- Turns 53° to rack a breaker in and out, and holds it in during a short circuit.
- Positions in mm from the cradle's middle, right positive.
- Bearings: hole 10.2 in the left plate, −124 to −121; holes 16.2 in the inner wall, 121 to 124, and the right plate, 157 to 160.
- Two steel cams, 3 thick, bore 14, with outer faces at ±120.5. Both go on from the left.
- Lever hub, bore 16, from 130 to 152. Two 5 mm cross pins at 135 and 146 drive it.
- Load: 5.4 kN on the cams at 36 mm, about 195 N·m. All of it passes the hub; each cam takes half.
- An insulating sleeve 1 mm thick is wound on between the cams. Shutters slide 8.8 behind the axis.
- Greased at service; 3,000 a year.

Torque sets the right end, and the shutters set the middle.

- **Right end, 16 mm.** The full 195 N·m give 16 × 195,000 / (π × 16³) = 242 MPa. Where the first pin hole crosses, it is 195,000 / (π × 16³ / 16 − 5 × 16² / 6) = 330 MPa. Mild steel would yield, so the shaft is 42CrMo4, bought hardened and tempered.
- **Middle, 14 mm.** Only half the torque crosses to the far cam: 180 MPa. The right cam's outer face runs 0.5 mm from the inner wall, so its weld lies on the inner face, and the 3 mm of shaft in its bore carry the full torque: 16 × 195,000 / (π × 14³) = 362 MPa. This is the shaft's highest stress. The hardened and tempered steel yields in shear at about 750 / √3 = 430 MPa, so it holds, but with little to spare where the weld's heat softens it. With its sleeve the shaft clears the shutters by 0.8 mm; at 16 mm it would touch them.
- **Left journal, 10 mm.** It only supports, since no torque goes past the left cam. Its shoulder runs 0.2 mm from the plate.

The diameters grow from left to right, so both cams slide on from the left, and the right one stops at the 16 mm shoulder. The shaft is 293 mm long and slim, so it is turned on a centre. It is preheated before the cams are welded on, because this steel hardens and cracks beside a cold weld.

The model, in OpenSCAD:

```openscad
// Cross shaft.

$fn = 96;

PLATE = 3;  // steel plates
PRESS_5 = 4.98;  // reamed seat of a pressed 5 mm dowel pin
WALL_X = 121;  // inner faces of the left plate and the inner wall
RIGHT_X = 157;  // inner face of the right plate
CROSS_END = -133;
CROSS_D = 14;
CROSS_HUB_D = 16;
HUB_PINS = [5, 16];
RACK_LEVER_X = 125;
RACK_LEVER_T = 5;

// A shaft along z from start: [diameter, to z] for each step, both ends chamfered.
module turned(start, steps, edge = 0.3) {
    n = len(steps) - 1;
    first = steps[0][0] / 2;
    last = steps[n][0] / 2;
    end = steps[n][1];

    rotate_extrude()
        polygon([
            [0, start],
            [first - edge, start],
            [first, start + edge],
            for (i = [0 : n - 1]) each [
                [steps[i][0] / 2, steps[i][1]],
                [steps[i + 1][0] / 2, steps[i][1]]
            ],
            [last, end - edge],
            [last - edge, end],
            [0, end]
        ]);
}

difference() {
    turned(CROSS_END, [
        [10, 0.2 - WALL_X],
        [CROSS_D, WALL_X - 0.5],
        [CROSS_HUB_D, RIGHT_X + PLATE]
    ], edge = 0.8);

    for (z = HUB_PINS)
        translate([0, 0, RACK_LEVER_X + RACK_LEVER_T + z])
            rotate([90, 0, 0])
                cylinder(d = PRESS_5, h = 2 * CROSS_D, center = true);
}
```
